- This part sits inside a brazed copper cold plate and makes coolant enter the middle of every fin channel. Coolant then runs both ways to the channel ends.
- Datum: centre of the lid, mm. The lid's room spans x -18.5 to 17.4.
- Fins run along y, from -20 to 20. There are 53, 0.25 thick at 0.65 pitch, centred on x = -1.
- The height between fin tips and the room's ceiling is 0.85.
- An inlet channel, 7 wide, runs above along y = 0 from x = -24.5 to 15, and is also open beside the room at x below -18.5.
- Collectors above the fin ends begin at y = ±19 and must stay open.
- It must pass the fins' pull to the lid at 10.5 bar, and carry 1.3 l/min.
- Yearly need: 20,000.

A flat part with one slot is a stamping: one stroke of a compound die pierces and blanks it. The strip is copper, like its neighbours, thinly clad with filler, so that it brazes to the fin tips below and the lid above without separate foil that could plug the channels.

- At 0.8 mm thick it leaves 0.05 mm over the tips for the filler to bridge.
- The slot is 33.8 mm long, from the centre of the first fin to that of the last, so it opens all 52 channels and nothing outside them. Its 2.5 mm width is well over the strip's thickness, which suits the punch. The flow through it is only 21,700/84.5 = 260 mm/s.
- The plate is 38 mm wide, so it ends where the collectors begin.
- An ear, 6.8 mm wide and 1.5 mm long, reaches into the inlet channel. It locates the plate along y and shows which way round it goes.

The model, in CadQuery:

```python
"""Slot plate."""

import cadquery as cq

FIELD_X = -1
SEAT_PLAY = 0.1
ROOM_X0 = -18.5
ROOM_X1 = 17.4
ROOM_END = 24.5
INLET_W = 7
SLOT_PLATE_T, SLOT_PLATE_W, SLOT_L, SLOT_W, SLOT_R, EAR_L = 0.8, 38, 33.8, 2.5, 0.3, 1.5  # the slot feeds every channel
PLINTH = (ROOM_X0 + SEAT_PLAY, SEAT_PLAY - ROOM_END, ROOM_X1 - SEAT_PLAY, ROOM_END - SEAT_PLAY)


def slot_plate_corners():
    """It lies between the walls of the fin room, and its ear in the inlet gallery."""
    x0, _, x1, _ = PLINTH
    side = [(x1, SLOT_PLATE_W / 2), (x0, SLOT_PLATE_W / 2), (x0, INLET_W / 2 - SEAT_PLAY), (x0 - EAR_L, INLET_W / 2 - SEAT_PLAY)]
    return side + [(x, -y) for x, y in side[::-1]]


plate = (
    cq.Workplane("XY")
    .polyline(slot_plate_corners())
    .close()
    .moveTo(FIELD_X, 0)
    .rect(SLOT_L, SLOT_W)
    .extrude(SLOT_PLATE_T)
    .edges("|Z")
    .fillet(SLOT_R)
)

result = plate
```
